The underside of a small servo needs a cover that shuts in the circuit board and anchors the lead. Datum: centre of the base, z up.

The middle case ends at z 5.8, 23.8 x 12 mm. Inside its rim is a step for locating lips, 0.7 high, outside which 0.4 mm of wall is left: 18.2 mm along each side, 6.4 mm along each end.

The board, 21.4 x 9.6 mm, has its underside at z 1.2, with solder tails down to z 1.0. Two ribs, one by each side wall, press on its top at x -4.35 and need support.

Four 1.2 x 20 mm screws, heads 2 mm across and 0.65 high, enter from below at x ±10.65, y ±4.75. Heads must not stand proud, and tips must stay under z 21.3.

Three 0.9 mm cores leave side by side at the -x end, under a flat land at z 5.8, and must stand a 10 N pull. Make 100,000 a year.

A shallow tray does this job. It is injection moulded in PA6-GF30, parted at the rim, with 0.9 mm walls and a 0.8 mm floor. That leaves 0.2 mm under the solder tails.

Two ledges, 2 mm long, rise to z 1.2 directly below the ribs, so drawing up the screws clamps the board without bending it.

The lead leaves through a notch 3 mm wide and 0.7 mm high. The 0.9 mm cores are squeezed by 0.2 mm when the case closes, which holds them without another part. The pull still has to be tested. The mould's core fills the notch, so no slide is needed.

Lips 0.4 mm thick and 0.6 mm high stand on the rim, clear of the corners. Screw heads sit in open corner recesses 0.7 mm deep, just below flush. That puts the tips at z 20.7. The screw holes are 1.3 mm.

The part in FreeCAD (millimetres):

```python
"""Bottom cover."""

import math

import FreeCAD as App
import Part
from FreeCAD import Vector

CASE_L = 23.8
CASE_W = 12
CASE_CORNER = 0.6
CASE_EDGE = 0.35
LOWER_SEAM = 5.8
DRAFT = 0.5
WALL = 0.9
INSIDE_ROUND = 0.25
ROOM_CORNER = 0.5
LIP_T = 0.4  # locating lips on the rim
LIP_H = 0.6
LIP_DRAFT = 2
LIP_INSET = 3  # from the corners
FLOOR_T = 0.8
DECK_TOP = 14.6
DECK_T = 0.8
DECK_UNDER = DECK_TOP - DECK_T
SCREW_INSET = 1.25
SCREW_HOLE = 1.3
HEAD_RECESS = 2.55
HEAD_SEAT = 0.7
BOSS = 2.7  # corner bosses, from the outer faces
SCREW_X = CASE_L / 2 - SCREW_INSET
SCREW_Y = CASE_W / 2 - SCREW_INSET
MODULE = 0.3  # of the servo's gears; with their teeth it places the output axis, from which the ribs are set out
WHEEL_TEETH = 31
PINION_TEETH = 8
OUTPUT_X = -MODULE * (WHEEL_TEETH + PINION_TEETH) / 2
MOTOR_L = 12
RIB_W = 1
RIB_GAP = 8.06  # between the two ribs, at their upper ends
RIB_PITCH = 3
CLAMP_X = OUTPUT_X + RIB_PITCH / 2
BOARD_T = 0.6
LEDGE_L = 2  # in the bottom cover, under the clamping ribs
BOARD_TOP = DECK_UNDER - MOTOR_L
BOARD_Z = BOARD_TOP - BOARD_T
NOTCH_W = 3  # at the -x end
NOTCH_H = 0.7  # squeezes the insulation, as the lead's strain relief


def symmetric_wire(quarter):
    """A closed outline from its +x +y quarter, given as the points of successive arcs; lines join the quarters."""
    back = quarter[::-1]
    quarters = [
        quarter,
        [Vector(-p.x, p.y, 0) for p in back],
        [Vector(-p.x, -p.y, 0) for p in quarter],
        [Vector(p.x, -p.y, 0) for p in back],
    ]
    edges = []
    for i, points in enumerate(quarters):
        for j in range(0, len(points) - 1, 2):
            edges.append(Part.Arc(points[j], points[j + 1], points[j + 2]).toShape())
        edges.append(Part.makeLine(points[-1], quarters[(i + 1) % 4][0]))
    return Part.Wire(edges)


def rectangle(length, width, corner=0):
    """The outline of a rectangle, as a function of its inset; the corners may be rounded."""
    def outline(inset):
        x, y = length / 2 - inset, width / 2 - inset
        if not corner:
            return symmetric_wire([Vector(x, y, 0)])
        r = corner - inset
        c = r * (1 - math.sqrt(0.5))
        return symmetric_wire([Vector(x, y - r, 0), Vector(x - c, y - c, 0), Vector(x - r, y, 0)])
    return outline


def drafted(outline, start, end, angle=DRAFT, rounding=0):
    """A prism between two heights that narrows away from the first; its far edges may be rounded."""
    inset = abs(end - start) * math.tan(math.radians(angle))
    near = outline(0).translated(Vector(0, 0, start))
    far = outline(inset).translated(Vector(0, 0, end))
    prism = Part.makeLoft([near, far], True, True)
    if rounding:
        prism = prism.makeFillet(rounding, [e for e in prism.Edges if abs(e.CenterOfMass.z - end) < 0.01])
    return prism


def case_room(inset):
    """The room inside the walls, between the screw bosses, with rounded corners."""
    boss_r = BOSS - SCREW_INSET
    reach = boss_r + ROOM_CORNER
    screw = Vector(SCREW_X, SCREW_Y, 0)
    # Centres of the room's corners, which touch the wall and the round of the boss
    ax = CASE_L / 2 - WALL - ROOM_CORNER
    a = Vector(ax, SCREW_Y - math.sqrt(reach**2 - (SCREW_X - ax) ** 2), 0)
    by = CASE_W / 2 - WALL - ROOM_CORNER
    b = Vector(SCREW_X - math.sqrt(reach**2 - (SCREW_Y - by) ** 2), by, 0)
    r = ROOM_CORNER - inset
    diagonal = Vector(math.sqrt(0.5), math.sqrt(0.5), 0)
    return symmetric_wire([
        a + Vector(r, 0, 0),
        a + diagonal * r,
        a + (screw - a) * (r / reach),
        screw - diagonal * (boss_r + inset),
        b + (screw - b) * (r / reach),
        b + diagonal * r,
        b + Vector(0, r, 0),
    ])


def lips():
    """Four straight lips along the inside of a rim."""
    long_lip = drafted(rectangle(CASE_L - 2 * LIP_INSET, LIP_T), LOWER_SEAM, LOWER_SEAM + LIP_H, LIP_DRAFT)
    short_lip = drafted(rectangle(LIP_T, CASE_W - 2 * LIP_INSET), LOWER_SEAM, LOWER_SEAM + LIP_H, LIP_DRAFT)
    x = (CASE_L - 2 * WALL + LIP_T) / 2
    y = (CASE_W - 2 * WALL + LIP_T) / 2
    return [long_lip.translated(Vector(0, s * y, 0)) for s in (-1, 1)] + [
        short_lip.translated(Vector(s * x, 0, 0)) for s in (-1, 1)
    ]


corners = [(sx, sy) for sx in (-1, 1) for sy in (-1, 1)]

cover = drafted(rectangle(CASE_L, CASE_W, CASE_CORNER), LOWER_SEAM, 0, rounding=CASE_EDGE)
recess = drafted(
    rectangle(2 * HEAD_RECESS, 2 * HEAD_RECESS, HEAD_RECESS - SCREW_INSET), 0, HEAD_SEAT, 4 * DRAFT
)
for sx, sy in corners:
    cover = cover.cut(recess.translated(Vector(sx * CASE_L / 2, sy * CASE_W / 2, 0)))

# Room for the board, with a ledge under each clamping rib; the ribs' tips bed down as the screws are drawn
cover = cover.cut(drafted(case_room, LOWER_SEAM, FLOOR_T, rounding=INSIDE_ROUND))
ledge_w = RIB_W + WALL / 2
for s in (-1, 1):
    ledge_y = s * (RIB_GAP + ledge_w) / 2
    ledge = Part.makeBox(
        LEDGE_L, ledge_w, BOARD_Z - FLOOR_T, Vector(CLAMP_X - LEDGE_L / 2, ledge_y - ledge_w / 2, FLOOR_T)
    )
    cover = cover.fuse(ledge)
cover = cover.removeSplitter()

# Lips, the notch that pinches the lead, and screw holes
cover = cover.multiFuse(lips()).removeSplitter()
notch = Part.makeBox(2 * WALL, NOTCH_W, 4 * NOTCH_H, Vector(-CASE_L / 2, -NOTCH_W / 2, LOWER_SEAM - NOTCH_H))
notch = notch.makeFillet(NOTCH_H / 2, [e for e in notch.Edges if abs(e.Vertexes[0].X - e.Vertexes[1].X) > 0.01])
cover = cover.cut(notch)
for sx, sy in corners:
    cover = cover.cut(Part.makeCylinder(SCREW_HOLE / 2, LOWER_SEAM, Vector(sx * SCREW_X, sy * SCREW_Y, 0)))

result = cover.removeSplitter()
Part.show(result)
```
